- Needed: 400 a year of the right-hand side cover of a benchtop laboratory robot with mains parts inside.
- Datum: x rightward from the centreline, y rearward from the column's front face, z from the bench.
- Inside it stands a frame cheek with its outer face at x = 82. The outside is flush with its neighbours at x = 93.
- Below: base, z = 27. Above: cap, z = 566. Behind: a metal panel at y = 152.9, whose vents reach x = 49.5.
- Front, above z = 320: a removable cover ends at y = -46.5, its side wall at x = 90 to 93. A notch in that edge, z = 431 to 552, needs room for fingertips.
- Front, up to z = 320: the column's front panel, flush at y = 0, ends at x = 81.8. At the top it bends forward under the cover, with an inside radius of 14 mm.
- Front, below: a console nose ends at y = -166, z = 48. Its 8.4° slope continues up to the column along the rims of the console's flat deck.
- A plate slider crosses above this slope, nowhere below z = 80. Its rear edge runs at y = -3, z = 90.
- Loads: hands only. Wiped with 70% ethanol, 15 to 35 °C.

This is a large, shallow skin with no structural load, so it is moulded in flame-retardant PC-ABS, which suits a housing round mains parts. At 400 a year an aluminium tool is enough.

- **Form:** the wall is 3 mm. Its edges turn in toward the cheek at the front, and a lip reaches round the back to x = 58, clear of the vents.
- **Mould:** it opens sideways, with 0.5° of draft. The holes in the rear lip and foot run across that direction, so they are drilled afterwards and the tool needs no slides for them. The outsides of the three nut pockets have the same 0.5°, narrowing toward the cheek, since they stand 7.7 mm off the wall and would drag in the tool without it. They have their full size inside the wall, so the draft takes nothing below the base's top at z = 27.
- **Front flange:** a 3 mm strip lies on the cheek and runs under the removable cover, which hides its two screws. It is also the floor of the finger notch and leaves 90 - 85 = 5 mm behind the cover's wall.
- **Foot:** three pockets, 5.8 mm wide, keep M3 nuts of 5.5 mm from turning. Screws from below pull the foot onto the base.

The model, in CadQuery:

```python
"""Right shell."""

from math import radians, tan
import cadquery as cq

CLEARANCE = {3: 3.4, 4: 4.5, 5: 5.5}
HALF, NOSE_Y, REAR_Y = 93, -259, 156
CORNER_R = 20
BASE_Z = 27
WALL, DRAFT = 3, 0.5
CREASE_Y, DECK_Z, SLOPE = -166, 48, 8.4  # the sloping nose meets the flat deck here
KNEE_Z, KNEE_R = DECK_Z - CREASE_Y * tan(radians(SLOPE)), 22  # the deck's rims meet the column here
SEAM_Y = -46
CHIN_Z = 320
CAP_Z = 566
TOP_Z = 620
PANEL_R = 14
SHELL_LIP = 58  # the side shells reach round the back to here
FLANGE = (SEAM_Y - 15.5, SEAM_Y + 1.5), (382, 556)  # their screw flange is the floor of the finger notch
REAR_FACE = 152.9
CHEEK_X = 74
CHEEK_T = 8
FRAME_X = CHEEK_X + CHEEK_T

FLANGE_SCREWS = [(-56, 390), (-56, 535)]  # y, z
SHELL_SCREWS = [(64, z) for z in (45, 320, 550)]  # x, z
TOE_SCREWS = [(86, y) for y in (-150, -15, 88)]  # x, y


def outline(*corners):
    """A polygon sketch; a third number rounds that corner."""
    points = [c[:2] for c in corners]
    shape = cq.Sketch().polygon(points + points[:1])
    for u, v, r in (c for c in corners if len(c) == 3):
        shape = shape.reset().vertices(cq.selectors.NearestToPointSelector((u, v, 0))).fillet(r)
    return shape.reset()


def shell_body(inset):
    """The right side shell as a solid; with an inset, its hollow, which is open above, below and at the toe."""
    over, lip = 4 * inset, SHELL_LIP
    toe_y, knee_z = CREASE_Y - over, KNEE_Z - inset
    side = outline(
        (toe_y, BASE_Z - over),
        (REAR_Y + 9, BASE_Z - over),
        (REAR_Y + 9, CAP_Z + over),
        (SEAM_Y + inset, CAP_Z + over),
        (SEAM_Y + inset, CHIN_Z + inset),
        (inset, CHIN_Z + inset, PANEL_R + inset),
        (inset, knee_z + inset * tan(radians(SLOPE)), KNEE_R + inset),
        (toe_y, knee_z + toe_y * tan(radians(SLOPE))),
    )
    plan = outline(
        (lip, NOSE_Y),
        (HALF - inset, NOSE_Y),
        (HALF - inset, REAR_Y - inset - 0.35, CORNER_R - inset),
        (lip, REAR_Y - inset),
    )
    return (
        cq.Workplane("YZ", origin=(lip, 0, 0))
        .placeSketch(side)
        .extrude(HALF - lip + 1, taper=DRAFT)
        .intersect(cq.Workplane("XY").placeSketch(plan).extrude(TOP_Z))
    )


shell = shell_body(0).cut(shell_body(WALL))

# seam to the column panel
shell = shell.cut(
    cq.Workplane("XY", origin=(0, NOSE_Y, 0))
    .box(2 * FRAME_X, 100 - NOSE_Y, TOP_Z, centered=(True, False, False))
)

# screw flange
(front, back), (low, high) = FLANGE
shell = shell.union(
    cq.Workplane("YZ", origin=(FRAME_X, (front + back) / 2, (low + high) / 2))
    .rect(back - front, high - low)
    .extrude(WALL, taper=DRAFT)
)
shell = shell.cut(
    cq.Workplane("YZ", origin=(FRAME_X, 0, 0))
    .pushPoints(FLANGE_SCREWS)
    .circle(CLEARANCE[3] / 2)
    .extrude(WALL)
)

# nut pockets along the foot; their outsides narrow from the wall toward the cheek
foot = cq.Workplane("YZ", origin=(FRAME_X + 0.3, 0, BASE_Z))
shell = shell.union(
    cq.Workplane("YZ", origin=(HALF - 1, 0, BASE_Z))
    .pushPoints([(y, 6.6 / 2) for _, y in TOE_SCREWS])
    .rect(9.6, 6.6)
    .extrude(-(HALF - 1 - FRAME_X - 0.3), taper=DRAFT)
)
shell = shell.cut(
    foot.pushPoints([(y, (2 + 4.7) / 2) for _, y in TOE_SCREWS])
    .rect(5.8, 4.7 - 2)
    .extrude(HALF - WALL - FRAME_X - 0.3, taper=DRAFT)
)

# toe and rear screw holes
shell = shell.cut(
    cq.Workplane("XY", origin=(0, 0, BASE_Z))
    .pushPoints(TOE_SCREWS)
    .circle(CLEARANCE[3] / 2)
    .extrude(7)
)
shell = shell.cut(
    cq.Workplane("XZ", origin=(0, REAR_FACE - 1, 0))
    .pushPoints(SHELL_SCREWS)
    .circle(CLEARANCE[3] / 2)
    .extrude(-(WALL + 2))
)

result = shell
```
